All switchgear of a drilling machine is wired on the bench, on one plate that then goes into its cabinet. x and y are from the plate's middle.
- It enters a cabinet 200 mm deep through a door opening of 556 x 396 mm and stands on four M6 posts at x ±260, y ±175. They are 14 mm high.
- Three 360 mm rails are centred at x = -70, y = -166, -38 and 107.5. They stand on spacers with M5 studs, 8 mm long.
- Three wiring ducts, 356 mm long, are centred at x = -70, y = -109.5, 33.5 and 181. An upright one, 324 mm long, is centred at (128, 35). All four are 33 mm wide and 100 mm high.
- A 2.9 kg transformer has its feet at x = 165 and 245, y = 57 and 153. The other gear weighs about 4.6 kg.
- Nothing behind the plate can be reached once it is in.
- The arm that carries the cabinet shakes as it drills. We build 120 machines a year.

Since nobody can hold a nut behind the plate, rails, ducts and transformer are screwed into the plate itself. That sets its thickness. At 3 mm, an M5 thread has nearly four turns and an M4 thread four, which is enough for 7.5 kg of gear spread over 18 screws. The M5 studs stand out 8 - 3 = 5 mm behind, well within the 14 mm under the plate.

It measures 540 x 380 mm. That is 8 mm less than the door opening on every side. But the top duct reaches up to y = 181 + 33 / 2 = 197.5, which is 7.5 mm past the plate's edge and only 0.5 mm short of the opening's. So the wired plate goes in held 4 mm low, with at least 4 mm free above and below, and is lifted to its posts once the ducts are inside.

I have it laser-cut from galvanised sheet, then drilled and tapped. The zinc protects it inside a closed cabinet, so it needs no paint, and bare metal under the screws keeps plate, rails and transformer at one earth potential.

There are ten M5 threads for rails and transformer, and eight M4 for the ducts. The four holes for the posts are 6.6 mm, which gives M6 screws some play to find their threads.

The part in OpenSCAD (millimetres):

```openscad
// Mounting plate.

$fn = 96;

function grid(us, vs) = [for (u = us, v = vs) [u, v]];
function moved(spots, by) = [for (spot = spots) spot + by];

PLATE = [540, 380, 3];
CORNER_R = 5;

CLEAR_M6 = 6.6;
GEAR_PLATE_SCREWS = grid([-260, 260], [-175, 175]);
RAIL_L = 360;
RAILS = grid([-70], [-166, -38, 107.5]);
DUCTS = grid([-70], [-109.5, 33.5, 181]);
RISER_DUCT = [128, 35];
RAIL_SCREWS = [for (rail = RAILS, side = [-1, 1]) rail + [side * (RAIL_L / 2 - 10), 0]];
DUCT_SCREWS = concat(
    [for (duct = DUCTS, side = [-1, 1]) duct + [side * 125, 0]],
    [for (side = [-1, 1]) RISER_DUCT + [0, side * 125]]
);
TRANSFORMER = [205, 105];
TRANSFORMER_FEET = grid([-40, 40], [-48, 48]);

module holes(d, at) {
    for (spot = at)
        translate(spot)
            circle(d = d);
}

module plate() {
    linear_extrude(height = PLATE[2])
        difference() {
            offset(r = CORNER_R)
                square([PLATE[0] - 2 * CORNER_R, PLATE[1] - 2 * CORNER_R], center = true);
            holes(CLEAR_M6, GEAR_PLATE_SCREWS);
            holes(5, concat(RAIL_SCREWS, moved(TRANSFORMER_FEET, TRANSFORMER)));
            holes(4, DUCT_SCREWS);
        }
}

plate();
```
